Half of a light, removable shell for a robot's outer arm: the −y side. Datum: elbow axis and the frame's underside; sizes in mm.

- Frame: side face about 47 from the centre plane, closed at the ends by half-rounds about x −250 and 121, with M3 threads at x −240, −68 and 104, z 20. Round the elbow its foot swells to 62 from the axis, up to z 12. A rebate 3 high runs round the foot, cut back to 46 from the centre plane and from the half-rounds' centres, and to 60.5 from the elbow axis.
- Right half: meets this one at y 0. Its edge has a rebate inside, 3.2 deep, behind a 1.2 outer wall.
- Steel strips under the roof seam, their top faces centred at (x −174, z 179) and (104, 168) and falling 9° and 36° away from the elbow, take two M3 screws from each half, 10 apart along the strip and 10 from the seam.
- A fixed sleeve Ø43.5 rises to z 181 at x −250; a rubber ring Ø105 lies round the elbow tube at z 186 to 191.
- A motor 40 square reaches z 171 at x −154.
- Nothing above z 230.
- Keep out a 1 mm wire. Must come off with the arm hanging.
- 600 a year.

The elbow tube stands through the roof, so a one-piece hood couldn't come off. Split down the middle, each half leaves sideways. The seam, lips and screw pads need sharp detail on both faces, which moulding gives and thermoforming doesn't. ABS with a 2.5 mm wall, 3.5 mm in the band round the foot, keeps it light.

The half is 475 mm long and 191 mm high, with a bulge round the elbow and a roof that slopes down over the tail. The roof falls 0.6° away from the seam so that it leaves the mould sideways. The four screw holes in the roof lie across that way, so they are drilled and countersunk after moulding.

Dust meets a step or a narrow gap everywhere. A lip 1.1 mm thick and 3 mm long enters the right half's rebate with 0.2 mm of play. A 2 mm sill at the foot reaches into the frame's rebate with a 0.5 mm gap. The openings leave 0.5 mm round the sleeve and the rubber ring.

Three pads, Ø9 mm, bear on the frame behind the side screws, so tightening them doesn't bend the wall. All seven screws are countersunk.

The part in FreeCAD (millimetres):

```python
"""Arm 2 left cover."""

import math
import FreeCAD as App
import Part
from FreeCAD import Vector

ARM = 250
THREAD = {3: (0.5, 2.5, 3.4), 4: (0.7, 3.3, 4.5), 5: (0.8, 4.2, 5.5), 6: (1, 5, 6.6), 8: (1.25, 6.8, 9), 10: (1.5, 8.5, 11)}  # pitch, tap drill, clearance hole
STOCK = 2
X, Y, Z = Vector(1, 0, 0), Vector(0, 1, 0), Vector(0, 0, 1)


def corners(dx, dy, x=0, y=0):
    """The four places of a dx by dy pattern about (x, y)."""
    return [(x + i * dx / 2, y + j * dy / 2) for i, j in ((-1, -1), (1, -1), (1, 1), (-1, 1))]


def oval(x0, x1, r):
    return [(x0, 0, r), (x1, 0, r)]


def barrelled(front, rear, barrel, blends):
    """An arm's plan: two round ends (x, r, half width at the barrel) and a barrel on the origin, blended in on each side."""
    (fx, fy, fr), (rx, ry, rr) = [(way * math.sqrt((barrel + r) ** 2 - (end[2] + r) ** 2), end[2] + r, -r) for way, end, r in zip((-1, 1), (front, rear), blends)]
    return [(front[0], 0, front[1]), (fx, -fy, fr), (0, 0, barrel), (rx, -ry, rr), (rear[0], 0, rear[1]), (rx, ry, rr), (0, 0, barrel), (fx, fy, fr)]


SHELL = 2.5
TAIL_X, BARREL_R, COVER_R, COVER_H, COVER_DRAFT, COVER_EDGE = 121, 66, 51, 191, 1, 5
CROWN, LAP, LAP_WALL, LAP_PLAY, COVER_PAD_D = 0.6, 3, 1.2, 0.2, 9  # draft from the seam, and the lap along it
LINK_SCREWS = corners(10, 20)
NOSE_LINK, TAIL_LINK = 9, 35  # degrees down the arc, length down the slope
COVER_UPPER = barrelled((-ARM, 45, 50), (TAIL_X - 2, 47, 47), BARREL_R, (100, 4))
SKIRT_R, SKIRT_H = 52, 33
ROOF_FLAT, ROOF_NOSE, ROOF_SLOPE, ROOF_BLEND = (-60, 77), (-310, 147), 36, 20
CREASES = ((-ARM, 95, 12), (TAIL_X, 131, 9))  # end of the arm, height there, slope
QUILL_BOSS_D, QUILL_BOSS_Z, QUILL_BOSS_BLEND, QUILL_HOLE, SPACER_HOLE = 50, 182, 3, 44.5, 106
SILL_T, SILL_GAP = 2, 0.5  # lip inside the cover's foot, which closes it to the frame
COVER_SCREWS, COVER_SCREW_Z = [-240 + 172 * k for k in range(3)], 20
FRAME_R = 47.5
FRAME_DRAFT = 1
FRAME_WALL_Z = 64
FRAME_REBATE, REBATE_H = barrelled((-ARM, 46, 46), (TAIL_X, 46, 46), 60.5, (100, 9)), 3  # milled round the underside, for the cover's lip


def place(x=0, y=0, z=0, axis=Z, degrees=0):
    return App.Placement(Vector(x, y, z), App.Rotation(axis, degrees))


def below(where):
    """A block that fills all under the xy plane of a place."""
    return Part.makeBox(1000, 1000, 500, Vector(-500, -500, -500)).transformed(where.toMatrix())


def plan(circles, z=0.0, grow=0.0):
    """A plan as a wire at height z, which is offset outward by grow."""
    circles = [(Vector(x, y, z), r + grow) for x, y, r in circles]
    normals = []  # bearings
    for (a, ra), (b, rb) in zip(circles, circles[1:] + circles[:1]):
        lean = (ra - rb) / a.distanceToPoint(b)
        lean = math.copysign(1, lean) if abs(lean) > 1 - 1e-9 else lean
        normals.append(math.atan2(b.y - a.y, b.x - a.x) - math.acos(lean))
    arcs = []
    for k, (centre, r) in enumerate(circles):
        first = normals[k - 1]
        turn = (normals[k] - first) % (2 * math.pi)
        if r < 0:
            turn -= 2 * math.pi
        arcs.append([centre + Vector(math.cos(a), math.sin(a), 0) * r for a in (first, first + turn / 2, first + turn)])
    edges = []
    for arc, following in zip(arcs, arcs[1:] + arcs[:1]):
        edges.append(Part.Arc(*arc).toShape())
        if arc[2].distanceToPoint(following[0]) > 1e-4:
            edges.append(Part.LineSegment(arc[2], following[0]).toShape())
    return Part.Wire(edges)


def taper(height, degrees):
    return height * math.tan(math.radians(degrees))


def drafted(circles, z0, z1, draft, grow=0.0):
    """A prism on a plan, which narrows from z0 to z1."""
    return Part.makeLoft([plan(circles, z0, grow), plan(circles, z1, grow - taper(abs(z1 - z0), draft))], True, True)


def sideways(bearing, z, reach=0.0, x=0.0):
    """A place whose -z points level at the upright through (x, 0), from reach away on that bearing."""
    return place(x, 0, z, Z, bearing) * place(reach, 0, 0, Y, 90)


def clear(m):
    return THREAD[m][2]


def sunk_d(m):
    return 2.24 * m  # head of ISO 10642


def countersink(m, depth):
    points = [(0, -depth), (clear(m), -depth), (clear(m), (clear(m) - sunk_d(m)) / 2), (sunk_d(m) + 1, 0.5), (0, 0.5), (0, -depth)]
    section = Part.Face(Part.makePolygon([Vector(d / 2, 0, z) for d, z in points]))
    return section.revolve(Vector(0, 0, 0), Z, 360)


def frame_sides():
    return drafted(oval(-ARM, TAIL_X, FRAME_R), -STOCK, FRAME_WALL_Z + STOCK, FRAME_DRAFT)


def cover_roof(inset):
    """All that lies under the cover's top: an arc down to the nose, a flat round the spacer, a slope down the tail. It falls toward +y."""
    top, far = COVER_H - inset, TAIL_X + BARREL_R
    knee = ROOF_FLAT[1] - taper(inset, ROOF_SLOPE / 2)
    start = Vector(ROOF_FLAT[0], 0, top)
    nose = Vector(ROOF_NOSE[0], 0, ROOF_NOSE[1] - inset)
    tail = Vector(far, 0, top - taper(far - knee, ROOF_SLOPE))

    run, drop = start.x - nose.x, start.z - nose.z
    r, half = (run ** 2 + drop ** 2) / (2 * drop), math.atan2(drop, run)
    nose_mid = start + Vector(-r * math.sin(half), 0, r * math.cos(half) - r)

    blend, slope = ROOF_BLEND - inset, math.radians(ROOF_SLOPE)
    reach = blend * math.tan(slope / 2)
    blend_start = Vector(knee - reach, 0, top)
    blend_mid = blend_start + Vector(blend * math.sin(slope / 2), 0, blend * math.cos(slope / 2) - blend)
    blend_end = Vector(knee + reach * math.cos(slope), 0, top - reach * math.sin(slope))

    foot = [tail, Vector(far, 0, -SKIRT_H), Vector(nose.x, 0, -SKIRT_H), nose]
    edges = [
        Part.Arc(nose, nose_mid, start).toShape(),
        Part.LineSegment(start, blend_start).toShape(),
        Part.Arc(blend_start, blend_mid, blend_end).toShape(),
        Part.LineSegment(blend_end, tail).toShape(),
    ] + [Part.LineSegment(a, b).toShape() for a, b in zip(foot, foot[1:])]
    across = Vector(0, 1, -taper(1, CROWN)) * (2 * BARREL_R)
    return Part.Face(Part.Wire(edges)).translated(across * -1).extrude(across * 2)


def cover_body(inset=0.0):
    """The +y half of the cover's outer body, or with inset of its hollow: a slim upper part and a fuller one below each crease."""
    roof, deep, low = cover_roof(inset), 200, -1
    body = drafted(COVER_UPPER, low, COVER_H + 1, COVER_DRAFT, -inset).common(roof)
    rim = [e for e in body.Edges if e.BoundBox.ZMin > 1 and not (isinstance(e.Curve, Part.Line) and abs(e.tangentAt(e.FirstParameter).y) > 0.99)]
    body = body.makeFillet(COVER_EDGE - inset, rim)
    if not inset:
        boss = Part.makeCone(QUILL_BOSS_D / 2 + taper(SKIRT_H, COVER_DRAFT), QUILL_BOSS_D / 2, SKIRT_H, Vector(0, 0, -SKIRT_H))
        boss = boss.transformed((place(-ARM, 0, QUILL_BOSS_Z, X, -CROWN) * place(axis=Z, degrees=-90)).toMatrix())
        body = body.fuse(boss)
        # where the boss meets the roof
        root = [e for e in body.Edges if e.BoundBox.ZMax < QUILL_BOSS_Z - 5 and all(math.hypot(v.X + ARM, v.Y) < QUILL_BOSS_D / 2 + 5 for v in e.Vertexes)]
        body = body.makeFillet(QUILL_BOSS_BLEND, root)
    for x, z, slope in CREASES:
        flank = drafted(oval(0, -x, COVER_R - 1.5 + deep), -deep, 12, 45, -inset)
        flank = flank.transformed(place(x, 0, z - taper(inset, 22.5), Y, -slope).toMatrix())
        flank = flank.common(drafted(oval(x, 0, COVER_R), low, COVER_H, COVER_DRAFT, -inset)).common(roof)
        body = body.fuse(flank)
    if not inset:
        skirt = drafted(oval(-ARM, TAIL_X, SKIRT_R), low, SKIRT_H + 1, COVER_DRAFT)
        body = body.fuse(skirt.common(below(place(0, 0, SKIRT_H, X, -CROWN))))
    body = body.removeSplitter()
    if not inset:
        body = body.cut(below(place(axis=X, degrees=CROWN)))
    return body.common(Part.makeBox(1000, 500, 500, Vector(-500, 0, -250)))


def cover_openings():
    """The holes for the fixed sleeve (round the quill) and the elbow tube (the spacer)."""
    holes = []
    for x, d, top, depth in ((-ARM, QUILL_HOLE, QUILL_BOSS_Z, 40), (0, SPACER_HOLE, COVER_H, 10)):
        hole = Part.makeCylinder(d / 2, depth, Vector(x, 0, top + 1 - depth))
        holes.append(hole.rotated(Vector(x, 0, 0), Z, 90))  # its seam line stays clear of the cover
    return holes


def cover_seam(body):
    return min(body.Faces, key=lambda f: f.CenterOfMass.y)


def cover_screw_places(side, reach=SKIRT_R - taper(COVER_SCREW_Z, COVER_DRAFT)):
    return [sideways(90 * side, COVER_SCREW_Z, reach, x) for x in COVER_SCREWS]


def link_places():
    """The places on the roof's seam under which the links lie."""
    run, drop = ROOF_FLAT[0] - ROOF_NOSE[0], COVER_H - ROOF_NOSE[1]
    r = (run ** 2 + drop ** 2) / (2 * drop)
    return [place(ROOF_FLAT[0], 0, COVER_H - r, Y, -NOSE_LINK) * place(z=r), place(ROOF_FLAT[1], 0, COVER_H, Y, ROOF_SLOPE) * place(TAIL_LINK)]


def link_screw_places(side):
    return [link * place(x, y, -taper(abs(y), CROWN)) for link in link_places() for x, y in LINK_SCREWS if side * y > 0]


def cover_sill():
    """What the hollow leaves standing at the foot of the +y half: a lip which reaches into the frame's rebate."""
    rebate = Part.Face(plan(FRAME_REBATE, -REBATE_H, SILL_GAP)).extrude(Vector(0, 0, 2 * REBATE_H))
    return below(place(0, 0, SILL_T, X, CROWN)).cut(rebate)


def cover_moulding():
    """The -y half of the cover, with pads that bear on the frame and the lip of the lap."""
    frame = frame_sides()
    pad = Part.makeCylinder(COVER_PAD_D / 2, 2 * SHELL, Vector(0, 0, -2 * SHELL))
    pads = [pad.transformed(p.toMatrix()).cut(frame) for p in cover_screw_places(1, COVER_R - SHELL / 2)]

    hollow = cover_body(SHELL)
    half = cover_body().cut(hollow.cut(cover_sill())).fuse(pads)
    half = half.mirror(Vector(0, 0, 0), Y)

    lap = Vector(0, LAP, 0)
    lip = cover_seam(cover_body(LAP_WALL + LAP_PLAY)).extrude(lap).cut(cover_seam(hollow).extrude(lap))
    lip = lip.cut(below(place(z=SILL_T + LAP_PLAY)))
    return half.fuse(lip).removeSplitter().cut(cover_openings())


side = -1

screw = countersink(3, 2 * SHELL)
cover = cover_moulding().cut([screw.transformed(p.toMatrix()) for p in cover_screw_places(side) + link_screw_places(side)])

result = cover
Part.show(result)
```
